- One of ten rollers on the rim of a 150 mm wheel that must also roll sideways. They lie in two rows of five, the second row turned by 36 degrees.
- The roller's axis is tangent to the rim, 59 mm from the wheel's axle.
- It turns with a knurled brass bush, 9 in diameter and 55.6 long, pressed into it. The bush runs between two lugs 56 apart.
- The holder's floor lies 42 from the wheel's axle, under the roller's middle.
- At every angle of the wheel at least one roller touches the floor, and the wheel must run round.
- Load: up to 730 N, on hard indoor floors that must not be marked.
- 400 a year.

To make the wheel run round, the roller's outline has to be an arc of the rim itself, with a radius of 75. At 59 from the axle this gives a barrel of 32 in the middle and 21.9 at the ends, and it clears the holder by 1 mm.

With ten staggered rollers each must cover 36 degrees of rim, which needs 2 x 75 x sin 18° = 46.4 mm. The roller is 54 long, so neighbours overlap by 6 degrees and the load passes over without a drop. The bush stands out by 0.8 at each end, so brass and not the soft barrel meets the lugs.

Polyurethane of 95 Shore A grips the floor and carries the weight. 400 a year would hardly repay a mould, so the barrels are turned from rod. The bore is 8.8, a press fit for the bush.

The part in CadQuery (millimetres):

```python
"""Roller. A barrel of 95 Shore A, whose outline is an arc of the wheel's rim."""

from math import sqrt
import cadquery as cq

WHEEL_D = 150
ROLLER_D, ROLLER_LEN = 32, 54
PIN_R = (WHEEL_D - ROLLER_D) / 2  # from the axle to a roller's pin
ROLLER_BORE = 8.8

end = sqrt((WHEEL_D / 2) ** 2 - (ROLLER_LEN / 2) ** 2) - PIN_R
roller = (
    cq.Workplane("XZ")
    .moveTo(end, -ROLLER_LEN / 2)
    .threePointArc((ROLLER_D / 2, 0), (end, ROLLER_LEN / 2))
    .lineTo(0, ROLLER_LEN / 2)
    .lineTo(0, -ROLLER_LEN / 2)
    .close()
    .revolve(360, (0, 0), (0, 1))
    .cut(cq.Workplane("XY").circle(ROLLER_BORE / 2).extrude(ROLLER_LEN, both=True))
)

result = roller
```
